Design the small block that ties a dispenser's hood to its base. Each instrument has four, so 4,000 a year, and one shape should serve the left, right and rear walls.

Datum: the deck's top face, on the axis of an M3 clinch nut 4.5 mm below it. The hood's wall is 3 mm thick, with its inner face 5 mm outboard. Its hole for a countersunk M3 x 10 screw lies 10 mm along the wall and 7.5 mm up. That screw goes in from outside, when nobody can reach behind the wall, and comes out for service. An upstand on the deck, at least 3 mm high, stands 5.3 mm inboard; at one of the four places it begins only 14 mm along the wall.

If someone lifts the 9.1 kg instrument by its hood, two blocks may carry it all, 45 N upward each. The place is dry and out of sight.

The hood screw needs a thread that waits behind the wall and survives repeated service, so the block is 6061 aluminium and carries the M3 thread itself. It is sawn from bar, drilled, tapped and tumbled to take off the burrs.

It measures 10 x 22 x 12 mm. The 10 mm width fills the space between hood and upstand with 0.3 mm to spare, so the upstand stops it turning while the screws are tightened. The M3 x 10 screw finds 7 mm of thread.

A 3.4 mm hole takes the screw down to the clinch nut. The foot runs 6 mm past that hole. When the hood is lifted, the block pries about this end, and the deck screw sees 45 x 16 / 6 = 120 N, or 120 / 5.03 = 24 MPa in an M3 thread.

Both holes go right through, and the block simply turns round to suit each wall.

CAD program (OpenSCAD, mm):

```openscad
// Hood lug. The wall runs along y. The origin lies on the deck's top face, under the
// hood screw's axis; the brief's datum, the clinch nut's axis, is at y = lug_pitch.

$fn = 96;

eps = 0.01;

lug = [10, 22, 12];
lug_pitch = 10;
lug_screw_z = 7.5;

w = lug[0];
length = lug[1];
h = lug[2];

difference() {
    translate([-w / 2, (lug_pitch - length) / 2, 0])
        cube(lug);

    translate([0, lug_pitch, -eps])
        cylinder(d = 3.4, h = h + 2 * eps);

    translate([-w / 2 - eps, 0, lug_screw_z])
        rotate([0, 90, 0])
            cylinder(d = 3, h = w + 2 * eps);
}
```
